A live rod carries up to 30 A at 13.56 MHz through the earthed wall of a vacuum chamber. This part insulates the rod on the air side and inside the hole, and holds the vacuum there.

Requirements, measured from the wall's outer face:
- The wall is 20 mm thick with a plain 16 mm hole.
- The rod is 8 mm in diameter, on the hole's axis. Its collar, 36 mm in diameter, bears on this part 15 mm out from the wall.
- A ceramic bush lies on the wall's inner face. Its socket, 16 mm in diameter and 3 mm deep, faces the hole; this part must enter it without touching its floor.
- Springs inside the chamber pull the collar toward the wall with 800 N and follow any settling.
- Two O-rings, 18 × 2.5 mm, seal against the wall and the collar. Base pressure is below 0.1 mbar.
- An earthed duct stands 33 mm from the axis.
- Temperature: 20 to 100 °C.
- Yearly need: 40.

PTFE loses very little RF and turns easily, grooves included. It creeps, but the springs follow it, and the ceramic bush shields its inner end from the plasma.

The part is a flange with a sleeve. The flange is 36 mm across, like the rod's collar, and 15 mm thick. Air could leak in along the wall or along the collar, so each face has its own groove, 18 mm inside and 3.3 mm wide. At 1.9 mm deep it squeezes the 2.5 mm cord by 0.6/2.5 = 24%. The face on the wall has the smaller area, about 596 mm² without groove and hole, and carries 800/596 = 1.3 MPa.

The sleeve puts 3.8 mm of PTFE between rod and wall. It is 15.8 mm in diameter, because an 80 K rise swells it by 15.8 × 0.00013 × 80 = 0.16 mm and the hole leaves 0.2 mm. It is 22.5 mm long, so it enters the ceramic socket by 2.5 mm and stops 0.5 mm short of the floor. It grows 0.23 mm in length, so the clamping force stays on the flange.

The model, in FreeCAD:

```python
"""Outer feedthrough bush."""

import FreeCAD as App
import Part
from FreeCAD import Vector

END_PLATE = 20
FEED_HOLE = 16
FEED_ROD = 8
FEED_OUT_D = 36
FEED_OUT_H = 15
FEED_LAP = 3
FEED_SEAL = 18
FEED_SLEEVE_D, FEED_SLEEVE_L, FEED_BORE = FEED_HOLE - 0.2, END_PLATE + FEED_LAP - 0.5, FEED_ROD + 0.2
SMALL_GROOVE_W = 3.3
SMALL_GROOVE_DEEP = 1.9


def rod(d, start, end):
    """A round along z."""
    return Part.makeCylinder(d / 2, end - start, Vector(0, 0, start))


def ends_of(part):
    """The edges of a turned piece's two end faces."""
    circles = [e for e in part.Edges if isinstance(e.Curve, Part.Circle)]
    levels = [e.CenterOfMass.z for e in circles]
    low, high = min(levels), max(levels)
    return [e for e, z in zip(circles, levels) if z < low + 0.001 or z > high - 0.001]


def seal_groove(inside, z):
    """A face groove for an O-ring of 2.5 cord, from z upward."""
    top = z + SMALL_GROOVE_DEEP
    return rod(inside + 2 * SMALL_GROOVE_W, z, top).cut(rod(inside, z, top))


def make_outer_feedthrough_bush():
    bush = rod(FEED_OUT_D, 0, FEED_OUT_H)
    bush = bush.fuse(rod(FEED_SLEEVE_D, -FEED_SLEEVE_L, 0)).removeSplitter()
    bush = bush.makeChamfer(0.5, ends_of(bush))
    bush = bush.cut(rod(FEED_BORE, -FEED_SLEEVE_L, FEED_OUT_H))
    bush = bush.cut(seal_groove(FEED_SEAL, 0))
    bush = bush.cut(seal_groove(FEED_SEAL, FEED_OUT_H - SMALL_GROOVE_DEEP))
    return bush


result = make_outer_feedthrough_bush()
Part.show(result)
```
